Keep a rod seal in its place inside a small air cylinder. The seal is a nitrile U-cup, 1.6 mm high, with its lips toward the chamber.
- The aluminium gland is 7.935 to 7.950 mm in diameter and 5.2 mm deep from its mouth, the datum. The mouth has a 20 degree lead-in, 0.55 mm long.
- The seal needs the innermost 2.2 mm free.
- Access is only through a 9 mm bore that ends at the mouth.
- A 4.76 mm rod slides through and must not touch.
- Air at up to 10 bar must reach the lips. The rod's drag pulls the seal toward the mouth on each return stroke.
- No loose fastener may lie in the chamber.
- 1,500 a year.

A press fit needs no thread or clip in the chamber, so the ring is simply pushed in until its flange stops. I turn it from C360 brass, which cuts cleanly and will not rust.

The pressed part is 7.975 h7. Against the gland's limits it is 0.01 to 0.04 mm tight. I estimate a grip of at least 65 N and at most 450 N to press it in; both are to be tested. A tapered nose starts it squarely.

It reaches 3.0 mm into the gland, which leaves the seal its 2.2 mm. The flange is 8.8 mm across and 1 mm thick, so it passes down the 9 mm bore and sets the depth. The 5.4 mm bore leaves 0.32 mm round the rod, enough to keep clear and let air through to the lips.

The model, in FreeCAD:

```python
"""Gland ring. The flange stops on z = 0, and the pressed end points to -z, toward the rod seal."""

import FreeCAD as App
import Part
from FreeCAD import Vector

INCH = 25.4
ROD_SEAL_SECTION, ROD_SEAL_GROOVE_W = 1 / 16 * INCH, 2.2  # in an open gland, which a pressed ring closes
GLAND_L = 5.2
GLAND_RING_BORE, GLAND_RING_FLANGE_D, GLAND_RING_FLANGE_T, GLAND_RING_PRESS = 5.4, 8.8, 1, 0.04
GLAND_RING_L = GLAND_L - ROD_SEAL_GROOVE_W
SEAL_RAMP_L, SEAL_RAMP_H = 0.55, 0.2  # 20 degree taper of the ring's nose, the same as the gland's lead-in
ROD_D = 4.76
ROD_SEAL_D = ROD_D + 2 * ROD_SEAL_SECTION


def half_section(*corners):
    """The face that a round piece is revolved from: corners as (diameter, z)."""
    points = [Vector(d / 2, 0, z) for d, z in corners]
    return Part.Face(Part.makePolygon(points + points[:1]))


press_d = ROD_SEAL_D + GLAND_RING_PRESS
ring = half_section(
    (GLAND_RING_BORE, -GLAND_RING_L), (press_d - 2 * SEAL_RAMP_H, -GLAND_RING_L), (press_d, SEAL_RAMP_L - GLAND_RING_L),
    (press_d, 0), (GLAND_RING_FLANGE_D, 0), (GLAND_RING_FLANGE_D, GLAND_RING_FLANGE_T), (GLAND_RING_BORE, GLAND_RING_FLANGE_T)
).revolve(Vector(0, 0, 0), Vector(0, 0, 1), 360)

result = ring
Part.show(result)
```
